A toy robot's wheel axle is driven through a slip clutch, and this part is the half that is fixed to the axle: it must pass 0.15 N m in both directions and let the drive slip above that when a child holds a wheel. From the datum, the axle is a hexagon 5.15 mm across flats for 7 mm and then a 5 mm round, and a fixed bearing boss stands at 18.3 mm. The driving gear lies just behind the datum and sends six evenly spaced spring fingers along the axle to 17.9 mm; at their tips the fingers' inner faces lie at 8.9 mm radius, each with an inward ridge of 45-degree flanks whose crest is at 8.15 mm. Yearly need: 100,000.

The fingers are most flexible at their tips, so the part meets them there and grips the axle at the other end. That makes it a 17.9 mm long sleeve with a star at its far end, which stays 0.4 mm clear of the boss.

The star is 17.4 mm across and 2.4 mm thick. Its 18 flutes are a multiple of six, so all the ridges drop in together. The flutes copy the 45-degree flanks, which makes the slip alike in both directions. They reach in to 8.07 mm radius, 0.08 mm deeper than the ridges, so the fingers rest unbent and do not creep.

A hexagonal bore of 5.06 mm grips the axle by 0.09 mm of interference. Beyond it the bore opens to clear the round. The sleeve is about 8.3 mm across at the gripping end, which leaves 1.2 mm over the hexagon's corners. It is moulded in PA6, which is tough and wears well under springing plastic ridges.

CAD program (CadQuery, mm):

```python
"""Clutch hub. It sits on the axle's hexagon. The axle gear's fingers slip round its star only if the wheels are held."""

import math
import cadquery as cq

DRAFT = 0.6
PLAY = 0.2  # running clearance
PRESS = 0.09
LEAD_IN = 0.3

FACE = 3.6
HUB_D = 8.4
STAR_T = 2.4
AXLE_CLUTCH = dict(r=8.9, thick=0.9, lift=0.55, length=18, flutes=18)  # gives at 0.15 N m
AXLE_D = 5
HUB_AF = 5.15
HUB_GRIP = 7
CARRIER_X = 1.4
TUMBLER_X = 3.4
AXLE_FACE = TUMBLER_X + FACE - CARRIER_X
HUB_X = (CARRIER_X + AXLE_FACE + 0.1, CARRIER_X + AXLE_FACE + AXLE_CLUTCH["length"])


def turning(corners):
    """A section (radius, level) revolved about Z."""
    return cq.Workplane("XZ").polyline(corners).close().revolve(360, (0, 0), (0, 1))


def drafted(d, a, b):
    """A round of diameter d at level a that narrows toward level b."""
    end = d / 2 - abs(b - a) * math.tan(math.radians(DRAFT))
    return turning([(0, a), (d / 2, a), (end, b), (0, b)])


def mouth(d, level, way):
    """The lead-in of a bore that runs that way from that level."""
    end = level + 2 * way * LEAD_IN
    return turning([(0, level), (d / 2 + LEAD_IN, level), (d / 2 - LEAD_IN, end), (0, end)])


def vee(tip, foot):
    """The corners of a V whose flanks lie at 45 degrees to the radius."""
    half = foot - tip + 0.2
    return [(foot, -half), (tip, -0.2), (tip, 0.2), (foot, half)]


def star(r, lift, flutes, level, **_):
    plane = cq.Workplane("XY", origin=(0, 0, level))
    body = plane.circle(r - PLAY).extrude(STAR_T)
    flute = plane.polyline(vee(r - PLAY - lift - 0.08, r)).close().extrude(STAR_T)
    for k in range(flutes):
        body = body.cut(flute.rotate((0, 0, 0), (0, 0, 1), 360 * k / flutes))
    return body


length = HUB_X[1] - HUB_X[0]
hexagon = cq.Workplane("XY").polygon(6, 2 * (HUB_AF - PRESS) / math.sqrt(3)).extrude(HUB_GRIP + 0.5)

result = (
    star(level=length - STAR_T, **AXLE_CLUTCH)
    .union(drafted(HUB_D + 0.2, length - STAR_T, 0))
    .cut(hexagon)
    .cut(drafted(AXLE_D + 0.9, length, HUB_GRIP + 0.5))
    .cut(mouth(HUB_AF, 0, 1))
)
```
